For a cart caster that has to run quietly over tile joints, design the tyre of an 80 × 30 mm wheel. Two steel discs close on it from the sides and form its seat. From the wheel's axis and middle plane, the seat's floor climbs from 27.8 mm radius near the middle to 30 mm near the sides; the flanges end at 34 mm radius, where their inner faces are 27 mm apart. The tyre must not creep round in this seat when a brake shoe 17 mm wide presses on the tread with 200 N and holds 140 N. It carries 700 N standing and 450 N rolling at up to 4 km/h, between 0 and 40 °C on damp floors. The yearly need is 200,000.

Quiet rolling and a tread that a shoe can dig into both point to solid rubber. I choose natural rubber of about 80 Shore A, compression moulded and parted on the middle plane.

Grip in the seat comes from squeeze, with no glue. The foot is moulded about 0.6 mm wider on each side than the flanges leave it, and its inner face is 0.3 mm smaller in radius than the floor. Closing the discs presses it tight.

Above the flanges the rubber widens to the full 30 mm and covers their edges. About 10 to 12 mm of rubber lies between seat and floor, which softens joints. The tread's shoulders are rounded to 3 mm.

The mould's parting leaves a seam 0.2 mm high round the middle of the tread. The tread itself is 79.6 mm across, so the wheel measures 80 mm over the seam.

The model, in OpenSCAD:

```openscad
// Tyre.

$fn = 180;

WHEEL_D = 80;
WHEEL_W = 30;
RIM_D = 68;
TREAD_R = 3;
TYRE_EDGE = 0.9;
SEAM_H = 0.2;
TYRE_SEAT = [[27.5, 3.4], [29.7, 12.5], [31.6, 14.3]]; // radius and half width; each flange squeezes it by 0.6

rim = RIM_D / 2;
side = WHEEL_W / 2;
tread = WHEEL_D / 2 - SEAM_H;
half = [
    each TYRE_SEAT,
    [rim, side - TYRE_EDGE],
    [rim + TYRE_EDGE, side],
    // rounded shoulder of the tread
    for (a = [90 : -360 / $fn : 0])
        [tread - TREAD_R + TREAD_R * cos(a), side - TREAD_R + TREAD_R * sin(a)]
];

module tyre_profile() {
    polygon([
        for (p = half) [p[0], -p[1]],
        for (i = [len(half) - 1 : -1 : 0]) half[i]
    ]);
}

// the mould's seam, round the middle of the tread
module seam_profile() {
    translate([tread - SEAM_H, -1.5 * SEAM_H])
        square([2 * SEAM_H, 3 * SEAM_H]);
}

rotate_extrude()
    union() {
        tyre_profile();
        seam_profile();
    }
```
